Thin plastic covers stand over the drives of a measuring machine. They need fixing points along their rims, on flat steel decks.

Each cover wall leans inward by 3° from upright. Take the line where its inner face would meet the deck as the datum. An M5 button-head screw goes through the wall, square to it, at 22 mm above the deck. The walls are 2.8 to 3.2 mm thick, and the screw is 10 mm long. The rim must hang 1 mm clear of the deck, so the screws alone carry the cover.

Behind the wall you have 45 mm of deck, and 45 mm of height. Allow for a person's push of 100 N at the screw. The covers come off for service, so the thread has to stay put when the screw is out. There are fourteen of these points on a machine, 350 a year.

A small angle with a thread in its upright leg meets all of this. It is laser-cut from 4 mm S235 sheet, 30 mm wide, and bent once with a 4 mm inner radius. The foot reaches 30 mm behind the wall and is welded to the deck.

The bend isn't square: the upright leg leans by the wall's own 3°. The wall then lies flat on it, and the screw doesn't pull the plastic into a curve.

The leg is 34 mm high, which leaves 12 mm above the screw. A push of 100 N at 22 mm gives 2.2 N m, or 27 MPa in a section of 30 x 4.

The M5 thread goes right through the 4 mm, with five turns. That is enough for a plastic cover, and saves a weld nut. At 350 a year the tabs are nested on one sheet, tapped in a jig and tumbled, so that no edge cuts a hand.

The part in FreeCAD (millimetres):

```python
"""Cover tab."""

import math

import FreeCAD as App
import Part
from FreeCAD import Vector

COVER_DRAFT = 3
TAB_W, TAB_T, TAB_FOOT, TAB_H, TAB_SCREW_H = 30, 4, 30, 34, 22
TAB_SCREW = 5
COVER_LEAN = math.tan(math.radians(COVER_DRAFT))


def toward(angle, r):
    """A step of length r in the YZ plane, at the angle from +y."""
    a = math.radians(angle)
    return Vector(0, r * math.cos(a), r * math.sin(a))


def folded(points, t, r):
    """The section of a sheet whose middle follows the foot and the leaning leg, bent to the inner radius r."""
    foot, corner, top = points
    middle = r + t / 2
    setback = middle * math.tan(math.radians(90 + COVER_DRAFT) / 2)
    centre = corner + Vector(0, -setback, middle)
    half = toward(COVER_DRAFT, t / 2)
    bend = (-90, (COVER_DRAFT - 90) / 2, COVER_DRAFT)
    outer = [centre + toward(a, r + t) for a in bend]
    inner = [centre + toward(a, r) for a in bend]
    under = foot - Vector(0, 0, t / 2)
    over = foot + Vector(0, 0, t / 2)
    edges = [
        Part.LineSegment(under, outer[0]),
        Part.Arc(*outer),
        Part.LineSegment(outer[2], top + half),
        Part.LineSegment(top + half, top - half),
        Part.LineSegment(top - half, inner[2]),
        Part.Arc(*reversed(inner)),
        Part.LineSegment(inner[0], over),
        Part.LineSegment(over, under),
    ]
    return Part.Face(Part.Wire([e.toShape() for e in edges]))


TAB_V = -TAB_T / 2 * (math.hypot(1, COVER_LEAN) + COVER_LEAN)
TAB_SECTION = [
    Vector(-TAB_W / 2, -TAB_FOOT, TAB_T / 2),
    Vector(-TAB_W / 2, TAB_V, TAB_T / 2),
    Vector(-TAB_W / 2, TAB_V - (TAB_H - TAB_T / 2) * COVER_LEAN, TAB_H),
]
TAB_SEAT = Vector(0, -TAB_SCREW_H * COVER_LEAN, TAB_SCREW_H)

tab = folded(TAB_SECTION, TAB_T, TAB_T).extrude(Vector(TAB_W, 0, 0))

# the screw hole goes square through the leaning leg
out = toward(COVER_DRAFT, 1)
hole = Part.makeCylinder(TAB_SCREW / 2, TAB_T + 2, TAB_SEAT + out, out * -1)

result = tab.cut(hole)
Part.show(result)
```
